Design the nut that holds a 19-inch two-blade propeller on the front of a drone's cruise motor and also gives the hub a smooth nose. The motor's M10 shaft stands 10 mm proud of the hub's flat front face, and the blade roots leave a 28 mm circle free round it. Two pins behind the hub carry the drive torque, so the nut only clamps and holds the propeller's 67 N of forward pull. It turns at up to 8,000 rpm in rain, dust and spray. The farmer changes propellers in the field with simple tools. Forty are needed a year.

Clamp, nose and grip can all be one small turned piece. Aluminium 6061-T6 is light at 8,000 rpm, stands the weather, and holds 67 N easily on 10 mm of M10 thread.

The body is 26 mm across, which leaves 1 mm all round inside the free circle, and 23 mm long. Its front is a half sphere of 13 mm radius. The thread is full for 13 mm and the drill runs on to 17 mm, so the nut seats on the hub before the shaft reaches the end of the thread.

Flats would spoil the round nose, so a 3 mm cross hole takes a tommy bar. It lies 15 mm from the seat, beyond the shaft's end at 10 mm, and the bar can pass right through. The hole runs through the axis and keeps the balance.

CAD program (build123d, mm):

```python
"""Spinner."""

from build123d import *

SPINNER_D, SPINNER_L, SPINNER_THREAD, SPINNER_DEPTH, TOMMY_D, TOMMY_Z = 26, 23, 10, 17, 3, 15


def cut(*shapes):
    add(shapes, mode=Mode.SUBTRACT)


def rod(a, b, d):
    a, b = Vector(a), Vector(b)
    return Solid.make_cylinder(d / 2, (b - a).length, Plane(a, z_dir=b - a))


with BuildPart() as spinner:
    r = SPINNER_D / 2
    with BuildSketch(Plane.XZ):
        with BuildLine():
            Polyline((0, SPINNER_L), (0, 0), (r, 0), (r, SPINNER_L - r))
            RadiusArc((r, SPINNER_L - r), (0, SPINNER_L), -r)
        make_face()
    revolve(axis=Axis.Z)
    cut(rod((0, 0, 0), (0, 0, SPINNER_DEPTH - 4), SPINNER_THREAD), rod((0, 0, 0), (0, 0, SPINNER_DEPTH), SPINNER_THREAD - 1.5))
    cut(rod((-r, 0, TOMMY_Z), (r, 0, TOMMY_Z), TOMMY_D))

result = spinner.part
```
